Join a gearmotor to a worm gear case so that its shaft lines up with the worm. Measure from the motor's front face, on the shaft's axis, with z up.

Motor: boss 12 mm across and 6 high; body 37 mm across, its centre 7 mm above the shaft. M3 threads, 5.5 deep, lie on a 31 mm circle round that centre, at 30 and 90 degrees left and right of the top.

Case: end face at 7 mm, 40 wide, from 28.75 above the axis to 23.25 below. It has a 26 mm bore on the axis, and M3 threads 16 mm to each side, 22.5 above and 18.5 below. A bearing's outer ring starts at 14 mm and must be backed up.

The worm shaft's 14 mm head runs from 6.5 to 14, with a set screw at 10 that is tightened on the motor's shaft before both enter the case.

Thrust 944 N, torque 1.65 N m. Four a year.

The part must centre two things on one axis, so it is milled from one piece of 6061-T6, with the motor's 12.1 mm seat and the 25.95 mm spigot concentric. The plate fills the 7 mm between motor and case, and measures 49 x 39.6 mm, just inside the case's end.

The spigot runs 7 mm into the bore and backs the bearing's outer ring. Its 21 mm inside leaves 3.5 mm round the turning shaft head. A 5 mm slot through the spigot lets a key reach the set screw on the bench.

The motor's screws go in from the case side, so their heads are sunk 3.3 mm and don't hold the plate off the case. M3 x 8 screws then reach 4.3 mm into the 5.5 mm threads. Four more screws hold the plate to the case. The lower two take the most, 944 x 22.5 / 41 / 2 = 259 N each.

CAD program (CadQuery, mm):

```python
"""Motor flange. It centres the gearmotor on the worm; a key reaches the set screw through the slot in its pilot.
The origin is on the shaft's axis at the motor's front face; here x points up, and z runs along the shaft toward the case."""

from math import cos, radians, sin
import cadquery as cq


def polar(r, angle, centre=(0, 0)):
    return centre[0] + r * cos(radians(angle)), centre[1] + r * sin(radians(angle))


CLEAR = {3: 3.4, 4: 4.5}
LEAD_IN = 0.4
PLAY = 0.05  # taken off a spigot
SPUR_OFFSET = 7
SPUR_BOSS_D = 12
SPUR_HOLES = [polar(31 / 2, a, (SPUR_OFFSET, 0)) for a in (-90, -30, 30, 90)]
WORM_BEARING_D, WORM_BEARING_W = 26, 8  # 7000, angular contact
WORM_ENDS = (-17, 23)
CASE_X = 32
CASE_W = 40
FLANGE_T, FLANGE_H, FLANGE_RISE, FLANGE_WALL, FLANGE_ROOM_D, FLANGE_SINK, FLANGE_SINK_D, FLANGE_SLOT = 7, 49, 2, 5, 21, 3.3, 6, 5
CASE_BORE = WORM_BEARING_D
WORM_START = WORM_ENDS[0] - WORM_BEARING_W
FLANGE_PILOT_L = CASE_X + WORM_START
FLANGE_PILOT_D, FLANGE_SEAT_D = CASE_BORE - PLAY, SPUR_BOSS_D + 0.1

pilot = (
    cq.Workplane("XY")
    .circle(FLANGE_PILOT_D / 2)
    .extrude(FLANGE_T + FLANGE_PILOT_L)
    .faces(">Z")
    .edges()
    .chamfer(LEAD_IN)
)
seat = cq.Workplane("XY").circle(FLANGE_SEAT_D / 2).extrude(FLANGE_T)
room = (
    cq.Workplane("XY", origin=(0, 0, FLANGE_WALL))
    .circle(FLANGE_ROOM_D / 2)
    .extrude(FLANGE_T + FLANGE_PILOT_L)
)
slot = cq.Workplane("XY", origin=(0, 0, FLANGE_T)).box(
    CASE_BORE, FLANGE_SLOT, FLANGE_PILOT_L, centered=(False, True, False)
)

flange = (
    cq.Workplane("XY")
    .center(FLANGE_RISE, 0)
    .rect(FLANGE_H, CASE_W - 0.4)
    .extrude(FLANGE_T)
    .edges("|Z")
    .fillet(3)
    .union(pilot)
    .cut(seat)
    .cut(room)
    .cut(slot)
)
flange = (
    flange.copyWorkplane(cq.Workplane("XY", origin=(0, 0, FLANGE_T)))
    .pushPoints(SPUR_HOLES)
    .cboreHole(CLEAR[3], FLANGE_SINK_D, FLANGE_SINK)
)
flange = (
    flange.copyWorkplane(cq.Workplane("XY", origin=(FLANGE_RISE, 0, FLANGE_T)))
    .rarray(41, 32, 2, 2)
    .hole(CLEAR[3])
)

result = flange
```
